The bracket joins a landing leg to a drone's arm and is also the lower half of a clamp round that arm. Four per aircraft, 160 a year.

Datum: where the leg's axis crosses the arm's; x outward along the arm, z up, square to it. The arm is a 28 mm tube. The clamp's upper half ends at z = 0.2 and has M3 screws at x = -2 and 13, y = ±19.5. At x = 17.5 another sleeve begins; it and a boss under it reach down to z = -18.5. The leg runs down and outward, 16 degrees from z. Its 26 mm flange seats 32 mm along that axis. An M8 stud on the leg pulls the flange against a metal bush, which has a 14 mm shank, 11 mm long, and a head 18 mm across flats, 3 mm high. The bush must not turn.

A hard landing puts 20 N m on the leg's root.

The shape is a half sleeve with an angled neck, awkward to mill and too few to mould, so I print it in PA12 powder.

The bush drops in from the arm's side. Its hexagon lies in an 18.4 mm pocket that keeps it from turning, and the stud then traps the neck's last 11 mm between head and flange. The shank is just as long, so flange and bush meet metal to metal: the stud's pull doesn't squeeze the nylon, glue fills the print's play, and no thread is cut in it.

The neck tapers from 26 to 24 mm. At the pocket's floor it keeps about 950 mm³ of section modulus, so 20 N m gives 21 MPa nominal against some 45 for the material. The pocket's six upright corners have R1, but the edge round its floor is sharp. It lies across the bending stress, which gathers there, and remains the weak spot. A 3 mm web on each side ties neck to flanges.

The half sleeve is 2 mm thick. Its flanges stop at z = -0.2, so the screws squeeze the tube by 0.4 mm before the halves meet.

The part in CadQuery (millimetres):

```python
"""Leg bracket. Here x counts from the motor's axis: the brief's datum lies at x = -72."""

import math

import cadquery as cq

DIHEDRAL = 4
M3_CLEAR = 3.4
PRINT_FIT = 0.4
TUBE_D = 28
POD_R = 34
SLEEVE_D = 32
SLEEVE_FROM = -80
SLEEVE_SPLIT = -54.5
SLEEVE_GAP = 0.4  # the screws squeeze the tube by this much, and then come tight on the flanges
SLEEVE_SCREWS, SLEEVE_SCREW_Y, SLEEVE_BOSS = (-74, -59), 19.5, 8
SLEEVE_BOSS_BOTTOM = -11
SLEEVE_FLANGE_Y = 21
SLEEVE_COLLAR_D, SLEEVE_COLLAR_L = 33, 8
POD_PIN_Z = -18.5
LEG_X = -72
LEG_SPLAY = 20
NECK_D, NECK_ROOT_D, NECK_FROM, NECK_END, NECK_WEB = 24, 26, 6, 32, 3
LEG_BUSH_D, LEG_BUSH_L, LEG_BUSH_HEAD = 14, 11, (18, 3)  # its hexagon head lies in a pocket under the arm; head: across flats, high
LEG_LINE = cq.Location((LEG_X, 0, 0), (0, DIHEDRAL - LEG_SPLAY, 0))  # its z is the leg's axis


def slab(x, y, z):
    """A block between limits."""
    return (
        cq.Workplane("XY")
        .box(x[1] - x[0], y[1] - y[0], z[1] - z[0], centered=False)
        .translate((x[0], y[0], z[0]))
    )


def posts(places, d, z):
    """Upright cylinders at (x, y) between two heights."""
    return cq.Workplane("XY", origin=(0, 0, z[0])).pushPoints(places).circle(d / 2).extrude(z[1] - z[0])


def along_x(d, x):
    """A cylinder on the x axis between two lengths."""
    return cq.Workplane("YZ", origin=(x[0], 0, 0)).circle(d / 2).extrude(x[1] - x[0])


SLEEVE_BOLTS = [(x, side * SLEEVE_SCREW_Y) for x in SLEEVE_SCREWS for side in (1, -1)]


def sleeve_ears(z):
    """Four bosses on a flange along the sleeve, and the collar at its mouth."""
    flange_x = (SLEEVE_SCREWS[0] - SLEEVE_BOSS / 2, SLEEVE_SCREWS[1] + SLEEVE_BOSS / 2)
    return (
        along_x(SLEEVE_COLLAR_D, (SLEEVE_FROM, SLEEVE_FROM + SLEEVE_COLLAR_L))
        .union(slab(flange_x, (-SLEEVE_SCREW_Y, SLEEVE_SCREW_Y), z))
        .union(posts(SLEEVE_BOLTS, SLEEVE_BOSS, z))
        .union(slab(SLEEVE_SCREWS, (-SLEEVE_FLANGE_Y, SLEEVE_FLANGE_Y), z))
    )


mouth = LEG_LINE * cq.Location((0, 0, -NECK_END))
web_x, end = sum(SLEEVE_SCREWS) / 2, SLEEVE_SPLIT - PRINT_FIT

# the bush goes in from the arm's side, and its head bears on the pocket's floor
bore = (
    cq.Workplane("XY", origin=(0, 0, LEG_BUSH_L))
    .transformed(rotate=(0, 0, 30))
    .polygon(6, (LEG_BUSH_HEAD[0] + PRINT_FIT) / math.cos(math.radians(30)))
    .extrude(NECK_END - LEG_BUSH_L)
    .edges("|Z")
    .fillet(1)
    .union(posts([(0, 0)], LEG_BUSH_D + PRINT_FIT, (0, LEG_BUSH_L)))
)

neck = cq.Solid.makeCone(NECK_D / 2, NECK_ROOT_D / 2, NECK_END - NECK_FROM).moved(mouth)
web = [(SLEEVE_FLANGE_Y, SLEEVE_BOSS_BOTTOM), (NECK_D / 2 - 1, 4 - NECK_END)]  # from the flanges down to the neck

bracket = (
    along_x(SLEEVE_D, (SLEEVE_FROM, end))
    .union(sleeve_ears((SLEEVE_BOSS_BOTTOM, -SLEEVE_GAP / 2)))
    .union(cq.Workplane(obj=neck))
    .union(
        cq.Workplane("YZ", origin=(web_x, 0, 0))
        .polyline(web + [(-y, z) for y, z in web[::-1]])
        .close()
        .extrude(NECK_WEB / 2, both=True)
    )
    .cut(slab((SLEEVE_FROM - 10, SLEEVE_SPLIT), (-POD_R, POD_R), (-SLEEVE_GAP / 2, SLEEVE_D)))
)
for x in ((SLEEVE_FROM - 10, SLEEVE_FROM), (end, 0)):
    bracket = bracket.cut(slab(x, (-POD_R, POD_R), (POD_PIN_Z, 0)))

result = (
    bracket.cut(along_x(TUBE_D, (SLEEVE_FROM, SLEEVE_SPLIT)))
    .cut(posts(SLEEVE_BOLTS, M3_CLEAR, (SLEEVE_BOSS_BOTTOM, 0)))
    .cut(cq.Workplane(obj=bore.val().moved(mouth)))
)
```
